The cap closes the lower end of a servo cylinder and hangs it on its pin. z runs up the cylinder from the pin's axis.

- Pin joint: two needle bearings, 28 mm outside and 16 mm long, 1 mm apart. The clevis slot is 36.2 mm wide; on each side go a 1.5 mm thrust washer, 30 mm across, and an O-ring of 31 x 2 mm.
- Barrel: face at z 105, bore 40 mm, flange 84 mm, four M8 threads on a 66 mm circle. The piston must stop at z 115.
- Oil: 160 bar, proved at 240; G1/4 fittings on opposite sides, square to the pin, at z 92, sealing 40 mm from the axis.
- A position transducer with a 28 mm head lies on the axis, its back at z 74. The head has a groove for a set screw at z 75 to 80, and an O-ring at z 82 to 84.6. Its wires leave sideways, parallel to the pin, at z 70 into a box, which needs a flat 37 mm from the axis and four M4 threads, ±12.5 mm across and ±10 mm along the cylinder from the wires.
- Load: 20.1 kN push, 10.3 kN pull. Eighteen a year.

One piece of C45 joins pin, pressure and sensor, so no joint between them can work loose. It is turned at both ends, then the eye, flats and ports are milled.

The eye is a 52 mm ball end, milled to 35.6 mm wide. Its 27.96 mm bore grips the needle bearings, with 10 mm of steel or more round them at mid-width, but 6.1 mm at their outer ends, where the ball narrows. Both sides of the eye together have 670 mm², which the 10.3 kN pull loads to 15 MPa. A 35 mm recess in each face, 1.3 mm deep, holds washer and O-ring; a notch at the tip lets old grease out.

A 10 mm spigot with an O-ring groove centres the barrel, and its end at z 115 stops the piston. At 240 bar the four M8 screws carry 30.2/4 = 7.5 kN each. Their heads sit in the 84 mm body's lower face.

The transducer plugs into its 28 mm seat from the oil side, so pressure holds it on the floor at z 74. An M5 set screw enters below the seal, on the dry side. A 20 mm room behind it and a 6 mm hole lead the wires out to the flat.

The model, in build123d:

```python
"""Cylinder cap."""

from collections import namedtuple
from math import sqrt
from build123d import *

SIDES = (1, -1)
STANDING = (Align.CENTER, Align.CENTER, Align.MIN)
Thread = namedtuple("Thread", "name d pitch core")
M3, M4, M5 = Thread("M3", 3, 0.5, 2.5), Thread("M4", 4, 0.7, 3.3), Thread("M5", 5, 0.8, 4.2)
M6, M8, M10 = Thread("M6", 6, 1, 5), Thread("M8", 8, 1.25, 6.8), Thread("M10", 10, 1.5, 8.5)
M12 = Thread("M12", 12, 1.75, 10.2)
M20 = Thread("M20", 20, 2.5, 17.5)
G18, G14, G38 = Thread("G1/8", 9.73, 0.907, 8.8), Thread("G1/4", 13.16, 1.337, 11.8), Thread("G3/8", 16.66, 1.337, 15)
G12, G34 = Thread("G1/2", 20.96, 1.814, 19), Thread("G3/4", 26.44, 1.814, 24.5)
STUD = {G18: 8, G14: 12, G38: 12, G12: 14, G34: 16}  # stud lengths, ISO 1179
CLEAR = {M3: 3.4, M4: 4.5, M5: 5.5, M6: 6.6, M8: 9, M10: 11, M12: 13.5, M20: 22}
Boring = namedtuple("Boring", "kind at way d depth thread", defaults=(None,))


def drilled(at, way, d, depth):
    return [Boring("drill", at, way, d, depth)]


def sunk(at, way, d, depth):
    """A counterbore or spot face."""
    return [Boring("sink", at, way, d, depth)]


def tapped(at, way, thread, depth, core_depth=None):
    return drilled(at, way, thread.core, core_depth or round(depth + 2 * thread.pitch, 1)) + [Boring("tap", at, way, thread.d, depth, thread)]


def port(at, way, thread, d=0, depth=0):
    """An ISO 1179 oil port, and the drilling behind it."""
    return tapped(at, way, thread, round(STUD[thread] + 1.5 * thread.pitch, 1)) + (drilled(at, way, d, depth) if d else [])


def pattern(groups):
    return [hole for group in groups for hole in group]


def polar(angle, out, along=0, z=0):
    """A point so far out from the cylinder's axis toward angle, and so far to the left of that line."""
    return Vector(out, along, z).rotate(Axis.Z, angle)


EYE_D, EYE_T = 52, 35.6
RECESS_D, RECESS_DEPTH, VENT_W, VENT_DEPTH = 35, 1.3, 6, 0.4
RECESS_FLOOR = EYE_T / 2 - RECESS_DEPTH
NEEDLE_OD = 28
EYE_BORE = NEEDLE_OD - 0.04  # the press takes up most of the needles' play
EYE_TIP = 24  # the ball end is faced off
EYE_TIP_D = sqrt(EYE_D**2 - 4 * EYE_TIP**2)
BORE = 40
BODY_D = 84
FLAT = 37
BOLT_CIRCLE, FLANGE_SINK_D, FLANGE_SINK = 66, 14, 9  # the screws go through the cap into the barrel's flange
SPIGOT_D = BORE - 0.05
SPIGOT_L = 10
CAP_LOW, CAP_FACE, CAP_BEVEL = 52, 105, 4
LOW_STOP = CAP_FACE + SPIGOT_L
RING_W, RING_DEPTH = 2.6, 1.6  # grooves for O-rings of 2 mm cord
CAP_GROOVE = (BORE - 2 * RING_DEPTH, CAP_FACE + 4, CAP_FACE + 4 + RING_W)
CAP_ROOM_D, CAP_ROOM, CAP_PORT = 30, 88, 92
SEAT_D, SEAT_FLOOR, SEAT_MOUTH, WIRE_ROOM_D, WIRE_ROOM = 28, 74, 86, 20, 62
SEAT_LOCK = (25, 75, 80)
SEAT_SCREW_Z, SEAT_SCREW_OUT = (SEAT_LOCK[1] + SEAT_LOCK[2]) / 2, 26
SPOT_D, PORT_FACE = 23, 40  # so shallow that a fitting's hexagon stands clear for the spanner
CAP_OUTSIDE = [(EYE_D, 0), (EYE_D, CAP_LOW), (BODY_D - 2 * CAP_BEVEL, CAP_LOW), (BODY_D, CAP_LOW + CAP_BEVEL), (BODY_D, CAP_FACE - 0.5), (BODY_D - 1, CAP_FACE),
               (SPIGOT_D, CAP_FACE), (SPIGOT_D, LOW_STOP - 0.8), (SPIGOT_D - 1.6, LOW_STOP)]
CAP_INSIDE = [(CAP_ROOM_D, LOW_STOP), (CAP_ROOM_D, CAP_ROOM), (SEAT_D, SEAT_MOUTH), (SEAT_D, SEAT_FLOOR), (WIRE_ROOM_D, SEAT_FLOOR),
              (WIRE_ROOM_D, WIRE_ROOM), (0, WIRE_ROOM)]
PORT_D = 7
BOX_AT = 70
BOX_FLAT_END = 92
BOX_H = 38
BOX_SCREW_Y = 10
BOX_SCREW_Z = 6.5
WIRE_D = 6
FLANGE_SCREWS = [polar(a, BOLT_CIRCLE / 2) for a in range(45, 360, 90)]


def flange_holes(end, face, sides):
    """Through the cap, from the sunk screw heads at that end to the barrel's face, drilled from one side or from two."""
    way, depth = Vector(0, 0, face - end).normalized(), abs(face - end) / sides + 0.5
    starts = ((face, -way), (end, way))[:sides]
    return pattern(sunk((p.X, p.Y, end), way, FLANGE_SINK_D, FLANGE_SINK) + pattern(drilled((p.X, p.Y, z), to, CLEAR[M8], depth) for z, to in starts)
                   for p in FLANGE_SCREWS)


CAP_FLANGE_HOLES = flange_holes(CAP_LOW, CAP_FACE, 1)


def side_port(way, z, thread, d, bore):
    """A port on a spot face of the cap, drilled through to that bore."""
    inward = -Vector(way)
    at = lambda radius: Vector(0, 0, z) - inward * radius
    return sunk(at(BODY_D / 2), inward, SPOT_D, BODY_D / 2 - PORT_FACE) + port(at(PORT_FACE), inward, thread, d, PORT_FACE - bore / 2 + 2)


CAP_HOLES = pattern(side_port((s, 0, 0), CAP_PORT, G14, PORT_D, CAP_ROOM_D) for s in SIDES)
CAP_HOLES += pattern(tapped((a * (BOX_H / 2 - BOX_SCREW_Z), FLAT, BOX_AT + b * BOX_SCREW_Y), (0, -1, 0), M4, 10) for a in SIDES for b in SIDES)
CAP_HOLES += drilled((0, FLAT, BOX_AT), (0, -1, 0), WIRE_D, FLAT)
CAP_HOLES += sunk((0, -BODY_D / 2, SEAT_SCREW_Z), (0, 1, 0), M5.d + 1, BODY_D / 2 - SEAT_SCREW_OUT)
CAP_HOLES += tapped((0, -SEAT_SCREW_OUT, SEAT_SCREW_Z), (0, 1, 0), M5, SEAT_SCREW_OUT - SEAT_D / 2 + 2)


def drill(holes):
    for hole in holes:
        with Locations(Plane(hole.at, z_dir=-Vector(hole.way))):
            if hole.kind == "point":
                Cone(0, hole.d / 2, hole.depth, align=(Align.CENTER, Align.CENTER, Align.MAX), mode=Mode.SUBTRACT)
            else:
                Hole(hole.d / 2, hole.depth)


def half_section(points):
    """The section of a turned piece, from (diameter, z) points."""
    with BuildSketch(Plane.XZ) as section:
        with BuildLine():
            Polyline([(d / 2, z) for d, z in points], close=True)
        make_face()
    return section.sketch


def ring_section(d0, d1, z0, z1):
    return half_section([(d0, z0), (d1, z0), (d1, z1), (d0, z1)])


def turn_grooves(grooves, open_to):
    """Grooves (root diameter, from, to), cut from that diameter."""
    for root, z0, z1 in grooves:
        revolve(ring_section(root, open_to, z0, z1), Axis.Z, mode=Mode.SUBTRACT)


def mill_eye(flats_to, tip):
    """Two flats with their recesses and vents, and the needle bearings' bore, on a ball end at the origin."""
    with Locations(*[(0, s * (EYE_T + EYE_D) / 2, 0) for s in SIDES]):
        Box(2 * EYE_D, EYE_D, 2 * flats_to, mode=Mode.SUBTRACT)
    with Locations(Plane.XZ):
        Hole(EYE_BORE / 2)
    for s in SIDES:
        drill(sunk((0, s * EYE_T / 2, 0), (0, -s, 0), RECESS_D, RECESS_DEPTH))
        with Locations(Plane((0, s * RECESS_FLOOR, 0), z_dir=(0, -s, 0))):
            Cone(EYE_BORE / 2 + 0.5, EYE_BORE / 2, 0.5, align=STANDING, mode=Mode.SUBTRACT)
        with Locations((0, s * EYE_T / 2, tip * EYE_D / 2)):
            Box(VENT_W, 2 * (RECESS_DEPTH + VENT_DEPTH), EYE_D, mode=Mode.SUBTRACT)


def eye_section(points, tip):
    """The section of a turned piece that ends in a ball round the origin."""
    with BuildSketch(Plane.XZ) as section:
        with BuildLine():
            Polyline([(d / 2, z) for d, z in points] + [(0, tip * EYE_TIP), (EYE_TIP_D / 2, tip * EYE_TIP)])
            RadiusArc((EYE_TIP_D / 2, tip * EYE_TIP), (EYE_D / 2, 0), tip * EYE_D / 2)
        make_face()
    return section.sketch


with BuildPart() as cap:
    revolve(eye_section(CAP_OUTSIDE + CAP_INSIDE, -1), Axis.Z)
    turn_grooves([CAP_GROOVE], BORE)
    mill_eye(CAP_LOW, -1)
    with Locations((0, FLAT, 0)):
        Box(BODY_D, BODY_D, BOX_FLAT_END, align=(Align.CENTER, Align.MIN, Align.MIN), mode=Mode.SUBTRACT)
    drill(CAP_FLANGE_HOLES + CAP_HOLES)

result = cap.part
```
